Each finger of a toy grabber ends in a soft gripping pad, and I'd like you to design it. Origin: centre of the gripping face; x toward the jaw's pivot, y back into the finger, z through its thickness.

The finger's flat end is at y = 2, from x = −4.25 to 4.25, and is 15 mm thick. Its wall is 1.6 mm and has a slot 3.2 mm wide and 6.2 mm high, centred at x = 1.2. Behind it lies a hollow, 11.8 mm high. At y = 3.6 it runs from x = −1.7 to 3.2; at y = 13.6, from 3.2 to 7.7; it goes on beyond. The finger is made in two halves that part at z = 0, so the pad can be laid in before they close.

Two pads meet face to face and must hold 0.2 kg between them at 2 N of pressure each. A hard squeeze gives up to 20 N on each. Children will pull at it: 67 N must not free it. 400,000 a year, indoors.

Holding 2.0 N of weight with two faces at 2 N each needs a friction of at least 0.5, so the pad is rubber. EPDM can be pressed in a two-part mould split through the middle, at z = 0.

The face is 8.5 × 14 mm with broken edges and 2 mm thick, so it covers the finger's end and gives a little as the pads meet.

Glue on a flat back would be the only thing against a child's pull. Since the finger opens in halves, the pad can have a foot wider than the slot. A 3 × 6 mm stem passes the wall, and the foot behind it is 10 mm long and 11.4 mm high. It follows the slanting hollow with 0.15 mm left for glue.

The stem is the weakest section: 67 / 18 = 3.7 MPa, which EPDM should carry. The pull is still to be tested on glued parts.

CAD program (FreeCAD, mm):

```python
"""Pad. The gripping face is y = 0; the foot fills the finger's hollow behind the tip's wall, where it is shut in and glued."""

from math import acos, asin, cos, radians, sin, tan

import FreeCAD as App
import Part
from FreeCAD import Vector

BREAK = 0.5  # radius of a broken edge
JAW_SWING = 41.5
JAW_BACK = (-28, 60)  # the corner of the jaw's back next to its tip
THROAT, THROAT_R = (-29.5, 29), 21
PAD_R, PAD_WIDE, PAD_HIGH, PAD_THICK, PAD_CORNER = 68.5, 8.5, 14, 2, 1
JAW_WALL = 1.6
STEM_WIDE, STEM_HIGH, STEM_SHIFT, FOOT_HIGH, FOOT_LONG, GLUE_LINE = 3, 6, 1.2, 11.4, 10, 0.15


def from_jaw(x, y):
    """A point of the open jaw, in the pad's frame."""
    a = radians(JAW_SWING)
    return Vector(x * cos(a) - y * sin(a) + PAD_R, x * sin(a) + y * cos(a), 0)


start = PAD_THICK + JAW_WALL + GLUE_LINE
end = start + FOOT_LONG
inset = JAW_WALL + GLUE_LINE
tip = [Vector(side * PAD_WIDE / 2, PAD_THICK, 0) for side in (-1, 1)]
throat = from_jaw(*THROAT)
foot_r = THROAT_R + inset

# The foot's straight side along the jaw's back
back = from_jaw(*JAW_BACK) - tip[0]


def back_at(y):
    x = tip[0].x + ((y - tip[0].y) * back.x + inset * back.Length) / back.y
    return Vector(x, y, 0)


# The other side runs straight from the tip and blends into an arc around the throat
def around_throat(angle):
    """A point of the arc, at an angle up from the throat's -x side."""
    return throat + Vector(-cos(angle), sin(angle), 0) * foot_r


reach = tip[1] - throat
blend = asin(reach.y / reach.Length) + acos(THROAT_R / reach.Length)
top = asin((end - throat.y) / foot_r)
p_blend = around_throat(blend)
p_top = around_throat(top)
p_start = Vector(p_blend.x + (start - p_blend.y) * tan(blend), start, 0)

foot_wire = Part.Wire([
    Part.LineSegment(back_at(start), p_start).toShape(),
    Part.LineSegment(p_start, p_blend).toShape(),
    Part.Arc(p_blend, around_throat((blend + top) / 2), p_top).toShape(),
    Part.LineSegment(p_top, back_at(end)).toShape(),
    Part.LineSegment(back_at(end), back_at(start)).toShape(),
])
foot_wire.translate(Vector(0, 0, -FOOT_HIGH / 2))
foot = Part.Face(foot_wire).extrude(Vector(0, 0, FOOT_HIGH))

pad = Part.makeBox(PAD_WIDE, PAD_THICK, PAD_HIGH, Vector(-PAD_WIDE / 2, 0, -PAD_HIGH / 2))
pad = pad.makeFillet(PAD_CORNER, [e for e in pad.Edges if abs(e.CenterOfMass.y - PAD_THICK / 2) < 0.01])
pad = pad.makeFillet(BREAK, [e for e in pad.Edges if abs(e.CenterOfMass.y) < 0.01])

stem = Part.makeBox(STEM_WIDE, start - PAD_THICK, STEM_HIGH,
                    Vector(STEM_SHIFT - STEM_WIDE / 2, PAD_THICK, -STEM_HIGH / 2))

result = pad.fuse(stem).fuse(foot).removeSplitter()
Part.show(result)
```
